- Closes the back of a stepper motor and holds the rotor's rear bearing. IP44, 10,000 a year.
- z = 0 on the stator's rear face, +z away from it.
- Stator: 36 mm bore; 57 mm square outline with its corners cut back to 19 mm from the centre lines. Those corners stay open for a screwdriver key.
- Bearing: 22 mm outside, z = 0 to 7; behind it a spring washer and shim up to z = 8.5, pressing with 30 N. The ring must slide.
- M3 tie screws arrive from the front at (±16, ±25.5) and end at z = 9.8.
- Winding and its insulator: an eight-sided ring, 19.7 to 25.2 mm from the axis to its flats, 6.6 high; pegs and leads above it reach z = 9.
- Four 1.6 mm leads at 2.5 mm pitch leave toward +x at z = 8.2, through a rubber grommet that the stator traps.
- Free behind, up to z = 20.

Everything inside has to be reached from the stator side, so the cap is a die-cast A380 cup, turned in one set-up. Its 35.98 mm spigot, 2 long, centres it in the stator bore. The bearing seat, 22.008 mm, is cut in the same clamping and shares that axis.

The cup is 11.5 mm long. Its eight-sided room is 9.6 deep, which clears the leads and leaves a 1.9 mm end wall. A groove cored between bearing boss and spigot keeps the boss wall near 2 mm at its mouth. But it stops at z = 6.3 and leaves a ring 5.2 mm thick behind it, against walls of 1.9 to 2.6 mm: a lump that can shrink porous beside the bearing seat. Before the die is cut, the groove must be taken on to z = 9, which leaves 2.5 mm.

The M3 threads run right through, and the tie screws fill 9.8 mm of them, over three diameters in aluminium. The lead exit is a 14 mm vee notch, open toward the stator. Its sides lean 8°, so the grommet is guided in as the cap closes. A wider pocket behind the notch takes the grommet's inner lip.

The model, in CadQuery:

```python
"""Rear cap."""

import math
import cadquery as cq

SNUG = 0.008  # play of the bearing in its finely bored seat
SLIP = 0.02  # play of the spigot in the stator bore
LEAD_IN = 0.4
DRAFT_OUT, DRAFT_IN = 1, 3  # die castings, degrees
CAST_R = 0.8  # inside corners of die castings
M3 = 3
FRAME = 57
MOTOR_SHAFT_D = 8
REAR_CAP_L = 11.5
FLUTE_WALL = 19
FLUTE_R = 5
FLUTE_EDGE_R = 1.5
REAR_EDGE_R = 0.5
TIE_PITCH = (32, 51)
STATOR_BORE = 36
POLES = 8
YOKE = 25
MOTOR_BEARING = (MOTOR_SHAFT_D, 22, 7)  # 608-2RS: bore, outside, width
ROOM, ROOM_CORNER_R = 25.9, 2  # from the axis to the walls round the end turns
REAR_ROOM_DEPTH = 9.6
HUB_R, HUB_RELIEF, CAP_SPIGOT_L = 18.5, 0.3, 2
HUB_GROOVE, HUB_GROOVE_DEPTH = (13, 16.4), 6.3  # cored between the bearing boss and the spigot
REAR_SEAT_DEPTH = 8.5
CAP_SEAT_D = MOTOR_BEARING[1] + SNUG
SEAT_RELIEF_D, SEAT_RELIEF = 18, 0.5
GUARD = 19.7
NOTCH_W, NOTCH_LEAN, NOTCH_WALL, GROMMET_POCKET_W = 14, 8, 26.9, 17.5  # the lead exit, on +x; its vee guides the grommet in


def lean(angle, length):
    return length * math.tan(math.radians(angle))


HALF_POLE = 180 / POLES


def turned(*points):
    """A profile of (radius, z) points, revolved about z."""
    return cq.Workplane("XZ").polyline(points).close().revolve(360, (0, 0, 0), (0, 1, 0))


def octagon(apothem, corner_r):
    corner = apothem / math.cos(math.radians(HALF_POLE))
    return cq.Sketch().regularPolygon(corner, POLES, HALF_POLE).vertices().fillet(corner_r).reset()


def motor_outline():
    """The square frame with its four corner flutes."""
    return (
        cq.Sketch()
        .rect(FRAME, 2 * FLUTE_WALL)
        .rect(2 * FLUTE_WALL, FRAME)
        .clean()
        .vertices(cq.selectors.BoxSelector((-FLUTE_WALL - 1, -FLUTE_WALL - 1, -1), (FLUTE_WALL + 1, FLUTE_WALL + 1, 1)))
        .fillet(FLUTE_R)
        .reset()
        .vertices(">X or <X or >Y or <Y")
        .fillet(FLUTE_EDGE_R)
        .reset()
    )


def cap_room(depth):
    """The room for the end turns round the hub, and the groove that cores the hub out."""
    inner, outer = HUB_GROOVE
    taper = lean(DRAFT_IN, HUB_GROOVE_DEPTH + CAP_SPIGOT_L)
    hub = turned((0, 0), (HUB_R, 0), (HUB_R + lean(DRAFT_IN, depth), depth), (0, depth))
    room = (
        cq.Workplane()
        .placeSketch(octagon(ROOM, ROOM_CORNER_R))
        .extrude(depth, taper=DRAFT_IN)
        .cut(hub)
        .faces(">Z")
        .edges()
        .fillet(CAST_R)
    )
    groove = (
        turned((inner, -CAP_SPIGOT_L), (outer, -CAP_SPIGOT_L), (outer - taper, HUB_GROOVE_DEPTH), (inner + taper, HUB_GROOVE_DEPTH))
        .faces(">Z")
        .edges()
        .fillet(CAST_R)
    )
    return room.union(groove)


def cap_spigot():
    """Centres the cap in the stator bore."""
    r = (STATOR_BORE - SLIP) / 2
    return turned((0, -CAP_SPIGOT_L), (r - LEAD_IN, -CAP_SPIGOT_L), (r, LEAD_IN - CAP_SPIGOT_L), (r, 0), (0, 0))


def cap_relief():
    """Keeps the hub off the stator's teeth."""
    r = (STATOR_BORE - SLIP) / 2
    return turned((r, 0), (HUB_R + 1, 0), (HUB_R + 1, HUB_RELIEF), (r, HUB_RELIEF))


def cap_seat(depth):
    """The bearing's outer ring slides in it."""
    r, mouth = CAP_SEAT_D / 2, -CAP_SPIGOT_L
    return turned((0, mouth), (r + LEAD_IN, mouth), (r, mouth + LEAD_IN), (r, depth), (SEAT_RELIEF_D / 2, depth), (SEAT_RELIEF_D / 2, depth + SEAT_RELIEF),
                  (0, depth + SEAT_RELIEF))


def lead_exit(past=2):
    """The notch for the grommet, and the pocket that takes its inner lip."""
    pocket_l = NOTCH_WALL - GUARD - 1
    notch_l = FRAME / 2 - YOKE + 2 * past
    pocket = (
        cq.Workplane(origin=(NOTCH_WALL - pocket_l / 2, 0, 0))
        .placeSketch(cq.Sketch().rect(pocket_l, GROMMET_POCKET_W).vertices().fillet(CAST_R).reset())
        .extrude(REAR_ROOM_DEPTH, taper=DRAFT_IN)
    )
    notch = (
        cq.Workplane(origin=(YOKE - past + notch_l / 2, 0, 0))
        .rect(notch_l, NOTCH_W)
        .extrude(REAR_ROOM_DEPTH, taper=NOTCH_LEAN)
    )
    return pocket.union(notch)


tie_holes = cq.Workplane().rarray(*TIE_PITCH, 2, 2).circle(M3 / 2).extrude(REAR_CAP_L)

cap = (
    cq.Workplane()
    .placeSketch(motor_outline())
    .extrude(REAR_CAP_L, taper=DRAFT_OUT)
    .faces(">Z")
    .edges()
    .fillet(REAR_EDGE_R)
    .union(cap_spigot())
    .cut(cap_room(REAR_ROOM_DEPTH))
    .cut(lead_exit())
    .cut(cap_relief())
    .cut(cap_seat(REAR_SEAT_DEPTH))
    .cut(tie_holes)
)

result = cap
```
